A hollow shaft has to carry the roll drive along a robot's forearm, from a spur gear at the rear to a reducer at the front.

Measure from the rear end of the gear's bore:
- the gear grips from 0 to 26 mm, bore 44.98 mm with an 8 mm keyway;
- a 6909 ball bearing (45 × 68 × 12) follows from 26 to 38 mm and locates the shaft;
- the reducer's input has a 45 mm bore with an 8 mm keyway, from 453 to 477 mm, and runs in bearings of its own.

Behind zero the gear's bore widens to 51 mm, and another bearing begins at −6 mm. At 483 mm a coupling begins. A 32 mm tube turns inside at another speed; the forearm's bore is 84 mm.

It carries 4.8 N m, 14.4 at peaks, at 3,300 rpm. The forearm warms and grows. 300 a year.

Torque is small here; the room between the inner tube and the 45 mm bores sets the sizes. The bore is 35 mm, 1.5 mm clear of the inner tube all round.

I turn it from 42CrMo4 and grind the seats. The rear seat is 45.01 mm for gear and bearing, which stack against a 50 mm shoulder. A groove behind the gear takes a snap ring that fits inside the 51 mm recess.

The front end is 44.98 mm, so it slides in the reducer's input, and its shoulder stops 1.5 mm short. The forearm's growth then loads neither set of bearings. The tube is 481 mm long and stays clear of both neighbours.

Each end has a flat key, 8 × 5 × 16 mm. Its seat is only 3.1 mm deep, which leaves 1.9 mm of wall. At the peak the key pushes with 14.4 N m / 22.5 mm = 640 N, so this is enough.

CAD program (FreeCAD, mm):

```python
"""Roll tube. Its z runs forward from its rear end, which lies 4 mm behind the rear end of the gear's bore."""

import FreeCAD as App
import Part
from FreeCAD import Vector

EDGE = 0.5  # chamfer on turned edges
PRESS = 0.01  # a shaft's oversize under a gear or a bearing's inner ring
PILOT_SLIP = 0.02  # undersize of a shaft that slides into a hub's H7 bore


def turn_ring(outer, inner, z0, z1):
    ring = Part.makeCylinder(outer / 2, z1 - z0, Vector(0, 0, z0))
    return ring.cut(Part.makeCylinder(inner / 2, z1 - z0, Vector(0, 0, z0)))


def keyseat(key, shaft, z):
    width, height, length, sunk = key
    x = shaft / 2 - sunk
    r = width / 2
    h = length / 2 - r
    a, b = Vector(x, r, z - h), Vector(x, r, z + h)
    c, d = Vector(x, -r, z + h), Vector(x, -r, z - h)
    slot = Part.Wire([
        Part.LineSegment(a, b).toShape(),
        Part.Arc(b, Vector(x, 0, z + length / 2), c).toShape(),
        Part.LineSegment(c, d).toShape(),
        Part.Arc(d, Vector(x, 0, z - length / 2), a).toShape(),
    ])
    return Part.Face(slot).extrude(Vector(height + 4, 0, 0))


FOREARM = 810

WAVE_PILOT = 4
ROLL_WAVE_FACE = 57
BEARINGS = {"6909": (45, 68, 12)}  # ISO 15
WRIST_MOTORS_AT = 60
ROLL_BEARING_AT = WRIST_MOTORS_AT + 112
ROLL_BEARING_END = ROLL_BEARING_AT + BEARINGS["6909"][2]
NECK_FLANGE = (135, 150)
ROLL_WAVE_AT = FOREARM - NECK_FLANGE[1] - ROLL_WAVE_FACE
# A parallel key after DIN 6885, and how deep it sits in the shaft: width, height, length, sunk
ROLL_KEY = (8, 5, 16, 3.1)
ROLL_GEAR_AT = WRIST_MOTORS_AT + 56
ROLL_SEAT_AT = ROLL_GEAR_AT + 30
ROLL_TUBE_AT = ROLL_SEAT_AT - 4
END_FLOAT = 1.5
ROLL_TUBE_LONG = ROLL_WAVE_AT + 20 - ROLL_TUBE_AT
# (diameter, z where it ends)
ROLL_TUBE = [
    (45 + PRESS, ROLL_BEARING_END - ROLL_TUBE_AT),
    (50, ROLL_WAVE_AT - WAVE_PILOT - END_FLOAT - ROLL_TUBE_AT),
    (45 - PILOT_SLIP, ROLL_TUBE_LONG),
]
ROLL_TUBE_BORE = 35
ROLL_TUBE_KEYS = [(ROLL_KEY, 45, 17), (ROLL_KEY, 45, ROLL_TUBE_LONG - 11)]
ROLL_GROOVE = (43.8, 2.4, 4)

# stepped tube
pieces = []
start = 0
for diameter, end in ROLL_TUBE:
    pieces.append(Part.makeCylinder(diameter / 2, end - start, Vector(0, 0, start)))
    start = end
tube = pieces[0].multiFuse(pieces[1:]).removeSplitter()
tube = tube.cut(Part.makeCylinder(ROLL_TUBE_BORE / 2, ROLL_TUBE_LONG))

# every square outer corner: both ends, outside and in the bore, and the rims of the thick middle
collar = ROLL_TUBE[1][0] / 2
corners = [
    e for e in tube.Edges
    if isinstance(e.Curve, Part.Circle)
    and (
        abs(e.Curve.Radius - collar) < 1e-3
        or abs(e.CenterOfMass.z) < 1e-3
        or abs(e.CenterOfMass.z - ROLL_TUBE_LONG) < 1e-3
    )
]
tube = tube.makeChamfer(EDGE, corners)

d, z0, z1 = ROLL_GROOVE
tube = tube.cut(turn_ring(2 * d, d, z0, z1))
for key in ROLL_TUBE_KEYS:
    tube = tube.cut(keyseat(*key))

result = tube.removeSplitter()
Part.show(result)
```
